- Covers the chain between a motor and a drive wheel, and keeps a loose cable loop above it off the tyre.
- Datum: wheel axle; x towards the motor, y up, z outwards from the vehicle's middle.
- It sits on a frame plate at z = 77 to 85 with its top edge at y = 55 and M4 threads at x = -20 and 60.
- The chain reaches out to z = 108. It runs 50 mm from the axle at the wheel, and 27 mm from the motor's centre at x = 100, which shifts 3 mm for tension. The motor shaft ends at z = 109.
- The tyre's inner face is at z = 112, its radius 75 mm.
- Clamp bolts at x = 100, y = ±39 are worked from outside with the guard in place. They are M8 with a 13 mm hexagon, and shift with the motor, 3 mm either way.
- 600 a year.

Roof, front and fence all hang on the same top edge, so one 2 mm DC01 blank can form them: laser-cut, bent and powder coated.

The roof lies on the frame plate at y = 55, 5 mm above the chain. Beside the wheel it turns up as a fence to y = 79, 4 mm above the tyre's top, so a sagging cable meets sheet before rubber. The fence stands 2 mm from the tyre.

Ahead of the tyre, from x = 79, the sheet turns down as an apron before the motor's sprocket. Its inner face is at z = 114, 5 mm clear of the shaft's end. It reaches to y = -28, just past the chain at the motor's sprocket, which leaves the lower clamp bolt free. Towards the tyre the chain's lower run shows up to 5 mm below it. A slot 22 mm high and 28 mm long, with its middle at x = 100, y = 38, lets a socket reach the upper one over the motor's whole travel. A 13 mm socket is about 18 mm across and the slot's middle lies 1 mm below the bolt's, so a round 22 mm hole would let it in only within √(2² - 1²) = 1.7 mm of the middle of that travel, while the bolt shifts 3 mm either way.

A 4 mm gap parts fence and apron so that they can bend opposite ways. Two 4.5 mm holes take the screws.

The model, in OpenSCAD:

```openscad
// Chain guard.

$fn = 96;
eps = 0.01;

PLATE = 8;  // thickness of the frame plate
WHEEL_D = 150;
WHEEL_OUT = 112;
FRAME_IN = 77;
FRAME_HIGH = 55;
MOTOR_Y = 99.79;
CLAMP_PITCH = 78;
TENSION = 3;  // the motor and its clamp bolts shift so far either way
GUARD_T = 2;
GUARD_OUT = 114;
GUARD_SCREWS = [-20, 60];
FENCE_FROM = -60;
FENCE_TOP = 79;
CLEAR_M4 = 4.5;  // ISO 273

y = FRAME_HIGH + GUARD_T / 2;
z = GUARD_OUT + GUARD_T / 2;
leg = [WHEEL_D / 2 + 4, MOTOR_Y + 32];
inner = FRAME_IN - 2;
fence = WHEEL_OUT - 2 - GUARD_T / 2;

function arc(centre, r, from, to, steps = $fn / 4) =
    [for (i = [0:steps])
        let (a = from + (to - from) * i / steps)
        centre + r * [cos(a), sin(a)]];

// The section of a bent sheet, from the height and reach of its middle line and the inside radius.
// It rises from the origin and bends towards +x.
module bent(height, reach, thickness, radius) {
    middle = radius + thickness / 2;
    centre = [middle, height - middle];
    polygon(concat(
        [[-thickness / 2, 0]],
        arc(centre, radius + thickness, 180, 90),
        [[reach, height + thickness / 2], [reach, height - thickness / 2]],
        arc(centre, radius, 90, 180),
        [[thickness / 2, 0]]
    ));
}

module slot(pitch, d) {
    hull()
        for (x = [-pitch / 2, pitch / 2])
            translate([x, 0])
                circle(d = d);
}

// a roof over the chain, an apron before the motor's sprocket, and a fence that keeps the cable loop off the tyre
difference() {
    union() {
        translate([leg[0], y, inner])
            rotate([90, 0, 90])
                linear_extrude(leg[1] - leg[0])
                    mirror([1, 0])
                        bent(z - inner, y + 28, GUARD_T, GUARD_T);

        translate([FENCE_FROM, y, inner])
            rotate([90, 0, 90])
                linear_extrude(leg[0] - 2 * GUARD_T - FENCE_FROM)
                    bent(fence - inner, FENCE_TOP - y, GUARD_T, GUARD_T);

        translate([FENCE_FROM, FRAME_HIGH, inner])
            cube([leg[1] - FENCE_FROM, GUARD_T, fence - 3 * GUARD_T - inner]);
    }

    for (x = GUARD_SCREWS)
        translate([x, y, FRAME_IN + PLATE / 2])
            rotate([90, 0, 0])
                cylinder(d = CLEAR_M4, h = GUARD_T + 2 * eps, center = true);

    // a socket reaches the upper clamp bolt over the motor's whole travel
    translate([MOTOR_Y, CLAMP_PITCH / 2 - 1, z - GUARD_T])
        linear_extrude(2 * GUARD_T)
            slot(2 * TENSION, 22);
}
```
